Two H0 vans couple when this part drops behind the other van's hook; a track ramp lifts it off again. Datum: its hinge pin (1.0 diameter). "Out" is away from the van.

- It straddles a shank 5.7 wide and rests on the shank's head, 2.4 above the pin.
- With the vans pushed together, the other hook's back is 15.2 out. The hook is 1.2 wide and its top is 4.4 up. Pull: 2 N.
- On meeting, it must ride over an equal loop and the hook's sloping nose.
- The ramp's top is 2.25 below the pin, the rail top 6.65 below. Stay 1 mm clear of the rail.
- Lifted, it must also push past a light tongue lying on that hook.
- It swings 15° each way about a point 7.1 inboard. Buffer heads start 7.45 off centre and end 4.6 out.
- It falls by its own weight.
- 200,000 a year.

A loop that falls by weight should be light but hard to bend, so it is 0.4 mm S355 strip. A progressive die forms it and folds its tail under last; then it is blackened.

The opening is 6 mm wide and ends 16.2 mm out, 1 mm past the other hook's back, so the loop can drop. Its front bar is 0.6 mm wide. Taken as a 6 mm beam it sees 3 N·mm / 0.024 mm³ = 125 MPa at 2 N. The front edge turns up at 40° to ride over the other loop and the nose.

The legs are 8 mm wide overall until past the buffers, then flare to 10 mm. Cheeks bent down at both sides take the pin.

The tail folds back beneath the hinge and ends in a narrow heel, 5.1 mm out and 5.0 mm down. The ramp lifts it 2.7 mm. The hook is cleared after about 0.7 mm; passing the tongue needs an estimated 2.5 mm, to be tested.

The part in CadQuery (millimetres):

```python
"""Coupler loop. The loop at rest, with its uncoupling tail; the hinge is the x axis."""

from math import copysign, cos, radians, sin, tan
import cadquery as cq

LOOP_T = 0.4
HEAD_Z = 10.5
FACE_S = 12
PIN_Z = 8.1
PIN_HOLE = 1.1
HOOK_S = 8.8
LOOP_W = 10
TAIL_W = 8
LOOP_GAP = 6
HEEL_W = 3
CHEEK_R = 1.35  # the cheeks reach a little low, to leave metal round their holes
BOW_CORNER, BOW_R, BOW_LIP, LIP_FLAT = (1.8, 1.7), 3.5, 0.4, 3
SLACK = 1
BOW_BAR = 0.6
BOW_RISE = 40
BOW_INNER_R = 2.1
FLARE_S = (7.5, 11.5)
CHEEK_S, TAIL_S, TAIL_SLOPE, TAIL_OPEN, TAIL_L, HEEL_L = 2.2, -7, 28, 9.1, 13.3, 0.8
LOOP_Z = HEAD_Z - PIN_Z + LOOP_T / 2
BOW_S = 2 * FACE_S - HOOK_S + SLACK  # with the push plates touching, the bow drops behind the other hook
CHEEK_X = TAIL_W / 2 + 1.5 * LOOP_T


def step(point, length, angle):
    """The point that lies length further on, at that angle."""
    return point[0] + length * cos(radians(angle)), point[1] + length * sin(radians(angle))


def reach(t, r, turn):
    """Distance from the corner of a bend to either end of its arc."""
    return (r + t / 2) * tan(radians(abs(turn)) / 2)


def hem(plane, t, r, start, heading, length, turn, leg):
    """Strip that runs straight for length, bends by turn and ends in a leg."""
    side = heading - copysign(90, turn)  # from the centre of the bend towards the strip
    middle, far = side + turn / 2, side + turn
    centre = step(step(start, length, heading), -(r + t / 2), side)
    end = step(step(centre, r + t / 2, far), leg, heading + turn)
    return (
        plane.moveTo(*step(start, -t / 2, side))
        .lineTo(*step(centre, r, side))
        .threePointArc(step(centre, r, middle), step(centre, r, far))
        .lineTo(*step(end, -t / 2, far))
        .lineTo(*step(end, t / 2, far))
        .lineTo(*step(centre, r + t, far))
        .threePointArc(step(centre, r + t, middle), step(centre, r + t, side))
        .lineTo(*step(start, t / 2, side))
        .close()
    )


t, r, z = LOOP_T, LOOP_T, LOOP_Z
bar, lip_x, fold = BOW_S + BOW_BAR, LOOP_W / 2 - BOW_CORNER[0], (TAIL_S, LOOP_Z)
plate = step(fold, TAIL_OPEN, -TAIL_SLOPE)
rise = reach(t, r, BOW_RISE)
lip = step((bar + rise, z), rise + 0.05, BOW_RISE)

# The legs stay narrow until they are past the buffers. The opening's round end centres the other hook, and lifts over the other lip
opening = (
    cq.Workplane("XY", origin=(0, 0, z))
    .box(LOOP_GAP, 2 * BOW_S, 2 * t)
    .edges("|Z")
    .fillet(BOW_INNER_R)
)
ring = (
    cq.Workplane("XY", origin=(0, 0, z - t / 2))
    .polyline([(0, 0), (TAIL_W / 2, 0), (TAIL_W / 2, FLARE_S[0]), (LOOP_W / 2, FLARE_S[1]), (LOOP_W / 2, bar - BOW_CORNER[1]), (lip_x, bar), (0, bar)])
    .close()
    .extrude(t)
    .edges("|Z")
    .filter(lambda e: 0 < e.Center().y < BOW_S)
    .fillet(BOW_R)
    .cut(opening)
)
turn = 180 - TAIL_SLOPE
leg = hem(
    cq.Workplane("YZ", origin=(LOOP_GAP / 2, 0, 0)),
    t, r, (0, z), 180, -TAIL_S - reach(t, r, turn), turn, TAIL_OPEN - reach(t, r, turn),
).extrude((TAIL_W - LOOP_GAP) / 2)

# The tail plate ends in a narrow heel, well ahead of the hinge, so that a ramp lifts it from either side
slope = radians(TAIL_SLOPE)
tail = cq.Workplane(
    cq.Plane(origin=(0, *plate), xDir=(0, cos(slope), -sin(slope)), normal=(1, 0, 0))
).box(TAIL_L - TAIL_OPEN, t, TAIL_W / 2, centered=(False, True, False))
heel = (
    hem(cq.Workplane("YZ"), t, r, plate, -TAIL_SLOPE, TAIL_L - TAIL_OPEN, TAIL_SLOPE - 90, HEEL_L)
    .extrude(HEEL_W / 2)
    .edges("|Y and <Z and >X")
    .fillet(0.5)
)

cheek = (
    hem(
        cq.Workplane("XZ", origin=(0, CHEEK_S, 0)),
        t, r, (LOOP_GAP / 2, z), 0, CHEEK_X - LOOP_GAP / 2 - reach(t, r, 90), -90, z + CHEEK_R - reach(t, r, 90),
    )
    .extrude(CHEEK_S + CHEEK_R)
    .edges("|X and <Z")
    .fillet(CHEEK_R)
    .faces(">X")
    .workplane(origin=(0, 0, 0))
    .hole(PIN_HOLE)
)

# The bow's front is turned up, so that it meets the other loop with a corner, and rides over the other hook
bow = hem(
    cq.Workplane("YZ"), t, r, (bar - BOW_BAR / 2, z), 0, BOW_BAR / 2, BOW_RISE, 0.05
).extrude(lip_x)
front = (
    cq.Workplane(
        cq.Plane(origin=(0, *lip), xDir=(1, 0, 0), normal=(0, -sin(radians(BOW_RISE)), cos(radians(BOW_RISE))))
    )
    .workplane(offset=-t / 2)
    .moveTo(0, 0)
    .lineTo(0, BOW_LIP)
    .lineTo(LIP_FLAT / 2, BOW_LIP)
    .tangentArcPoint((lip_x, 0), relative=False)
    .close()
    .extrude(t)
)

loop = ring.union(leg).union(tail).union(heel).union(cheek).union(bow).union(front)
result = loop.union(loop.mirror("YZ"))
```
